This lever stands still while a crank charges a spring, then is struck and thrown 45° clockwise by it. The same happens in reverse on the way back. Datum: the pivot, angles anticlockwise from horizontal, lever at rest.

- Pivot: a bush, 23 mm outside, on the crank's own shaft.
- Crank's driver pin: 12 mm diameter, 32 mm out, at 290°. It turns 130° clockwise and may move the lever only over the last 45°.
- Output: a 10 mm pin, 94 mm out, at 112.5°.
- Two rubber buffers, 40 mm diameter, stop the lever: one 58 mm out along the output arm and 36 mm to its anticlockwise side; one placed 88 mm out and 36 mm to the clockwise side of the thrown arm.
- A pawl, its tip 39 mm out at -13°, must block the resting lever. A cam lifts the tip to 45.5 mm.

There are 10 mm of thickness free. The crank can bring 100 N m, and arrives at speed. 3,000 a year.

The driver pin hits this lever at every throw and the pawl bears on its edge, so I want a hard plate: 9.53 mm wear steel, laser cut, with the two round bores reamed.

The idle travel is 130 - 45 = 85°, so an arc slot of that length, 12.4 mm wide, lies on the 32 mm radius. At either end the pin pushes against solid plate. The arm is 32 mm wide with straight sides, so the 40 mm buffers meet it squarely at both ends of travel.

For the pawl, the rim steps from 39 to 44 mm. The step stands 1° from the resting pawl, which is all the lever can creep. The cam lifts the tip to 45.5 mm, 1.5 mm clear of the tooth.

100 N m gives 1.1 kN at the output pin and about 38 MPa in the arm near the hub. That is low on purpose, since the blow itself is not worked out and has to be tested.

The model, in CadQuery:

```python
"""Trigger, pivot at the origin, drawn with its output arm along +X; turned 112.5° anticlockwise, it stands at rest."""

import math

import cadquery as cq

LEVER_T = 9.53
BUSH_D = 23
CRANK_TURN = 130
DRIVER_R = 32
DRIVER_A = 290
CRANK_PIN_D = 12
TRIGGER_R = 94
TRIGGER_TURN = 45
TRIGGER_W = 32
FLOOR_R = 39
TOOTH_R = 44
HOOK_A = -13
HOOK_PLAY = 1
TRIGGER_A = 90 + TRIGGER_TURN / 2
LOST_TURN = CRANK_TURN - TRIGGER_TURN
PIN_D = 10


def polar(radius, angle):
    a = math.radians(angle)
    return radius * math.cos(a), radius * math.sin(a)


def sector(radius, start, end):
    return (
        cq.Workplane("XY")
        .lineTo(*polar(radius, start))
        .threePointArc(polar(radius, (start + end) / 2), polar(radius, end))
        .close()
        .extrude(LEVER_T)
    )


def arc_slot(radius, start, end, width):
    r = width / 2
    mid = (start + end) / 2
    (sx, sy), (ex, ey) = polar(radius, start), polar(radius, end)
    (sdx, sdy), (edx, edy) = polar(r, start - 90), polar(r, end + 90)
    return (
        cq.Workplane("XY")
        .moveTo(*polar(radius + r, start))
        .threePointArc(polar(radius + r, mid), polar(radius + r, end))
        .threePointArc((ex + edx, ey + edy), polar(radius - r, end))
        .threePointArc(polar(radius - r, mid), polar(radius - r, start))
        .threePointArc((sx + sdx, sy + sdy), polar(radius + r, start))
        .close()
        .extrude(LEVER_T)
    )


start = DRIVER_A - TRIGGER_A
trigger = (
    cq.Workplane("XY")
    .center(TRIGGER_R / 2, 0)
    .slot2D(TRIGGER_R + TRIGGER_W, TRIGGER_W)
    .extrude(LEVER_T)
    .union(cq.Workplane("XY").circle(FLOOR_R).extrude(LEVER_T))
    .union(sector(TOOTH_R, HOOK_A + HOOK_PLAY - TRIGGER_A, 0))  # the tooth for the pawl
    .union(arc_slot(DRIVER_R, start - LOST_TURN, start, 28))
    .cut(arc_slot(DRIVER_R, start - LOST_TURN, start, CRANK_PIN_D + 0.4))  # idle until past dead centre
    .cut(cq.Workplane("XY").circle(BUSH_D / 2).extrude(LEVER_T))
    .cut(cq.Workplane("XY").moveTo(TRIGGER_R, 0).circle(PIN_D / 2).extrude(LEVER_T))
)

result = trigger
```
